Every load in a 7.7 kg aspirator ends in the plate that closes its housing from below and stands on four M4 rubber feet at x = ±60, y = −107 and 165 mm, with the bottle's axis at (0, 0). It carries the vibrating pump on M4 rubber mounts at x = ±33.2, y = 113.8 and 180.2 mm; M4 pillars at x = ±46, y = 95 and 187 mm, which share a 100 N lift; the bottle seat, by four 3.5 mm screws 58 mm from the axis along x and y; a control board on M3 standoffs 50 × 66 mm apart about (45, −108); a capacitor at (73, 122); and earth studs at (−80, 55) and (−64, 55). Cooling air leaves downward, leads are tied down, the housing leaves 188 mm of width over y = −172 to 225 mm, less at the corners, and 2,000 are made a year.

The plate has to join many parts at fixed places and also carry the protective earth, so it is flat galvanised steel, 2 mm thick. Laser cutting makes the outline and all the holes in one pass, without a press tool for 2,000 pieces.

An M4 thread cut in 2 mm of sheet would have fewer than three turns (2 / 0.7). The feet therefore get 5.4 mm holes for clinch nuts. Standoffs and studs are pressed into 4.2 and 4 mm holes, while the pillars' screws and the pump mounts' studs pass through 4.5 mm clearance holes.

Under the pump, seven slots of 100 × 3 mm let the cooling air out. They open about 2,090 mm² (7 × 298) and leave 5 mm webs between them. Six pairs of short slots leave 5 mm bridges, round which cable ties hold the leads. The outline is 185 mm wide, which leaves 1.5 mm to the housing on each side.

The part in CadQuery (millimetres):

```python
"""Floor plate."""

from math import cos, radians, sin
import cadquery as cq

FRONT_Y = -178
HALF_WIDTH = 97
FLANK, BACK = (HALF_WIDTH, 149), (50, 229)  # the slanted rear corner
PLATE_T = 2
FEET = [(x, y) for y in (-107, 165) for x in (-60, 60)]
WELL_BOSSES = [(-58, 0), (58, 0), (0, -58), (0, 58)]
TIES = {"rear": (-70, 105, 0), "middle": (-28, 15, 0), "front": (-28, -72, 0), "across": (44, 28, 90), "out": (24, -36, 0), "up": (24, 46, 0)}  # x, y, angle
EARTHS, CAPACITOR = [(-80, 55), (-64, 55)], (73, 122)  # a stud each for the supply's and the motor's earth
CLINCH_HOLE = 5.4  # for M4 clinch nuts
TOWER_Y = 141
POST = 46
POSTS = [(x, TOWER_Y + y) for y in (-POST, POST) for x in (-POST, POST)]
PUMP_Y = TOWER_Y + 6
MOTOR_HOLES = [(47 * cos(radians(a)), 47 * sin(radians(a))) for a in (45, 135, 225, 315)]  # 80 mm frame, PCD 94
BOARD_AT = (45, -108)
BOARD_HOLES = [(x, y) for y in (-33, 33) for x in (-25, 25)]


def both_sides(*right):
    """The corners on the right, followed by their mirror images on the left."""
    return [*right, *[(-x, y) for x, y in reversed(right)]]


plate = (
    cq.Workplane("XY")
    .polyline(both_sides((75, FRONT_Y + 7), (86, -94), (92.5, -90), (92.5, FLANK[1] - 2), (BACK[0] - 3, BACK[1] - 4.5)))
    .close()
    .extrude(PLATE_T)
)

# front, waist and rear corners
plate = plate.edges("|Z").edges("<Y").fillet(27)
plate = plate.edges("|Z").edges(cq.selectors.BoxSelector((-100, -96, -1), (100, -88, PLATE_T + 1))).fillet(4)
plate = plate.edges("|Z").edges(cq.selectors.BoxSelector((-100, 140, -1), (100, 230, PLATE_T + 1))).fillet(20)

plate = (
    plate.faces(">Z").workplane(origin=(0, 0, PLATE_T))
    .pushPoints(POSTS).hole(4.5)
    .pushPoints([(x, PUMP_Y + y) for x, y in MOTOR_HOLES]).hole(4.5)
    .pushPoints(WELL_BOSSES).hole(3.9)
    .pushPoints([(BOARD_AT[0] + x, BOARD_AT[1] + y) for x, y in BOARD_HOLES]).hole(4.2)
    .pushPoints(FEET).hole(CLINCH_HOLE)
    .pushPoints([CAPACITOR, *EARTHS]).hole(4)
    # the cooling air leaves here
    .pushPoints([(8 * i, PUMP_Y) for i in range(-3, 4)]).slot2D(100, 3, 90).cutThruAll()
)

# bridges for cable ties
tie_slots = cq.Workplane("XY").rarray(8, 1, 2, 1).slot2D(8, 3, 90).extrude(PLATE_T)
for x, y, angle in TIES.values():
    plate = plate.cut(tie_slots.rotate((0, 0, 0), (0, 0, 1), angle).translate((x, y, 0)))

result = plate
```
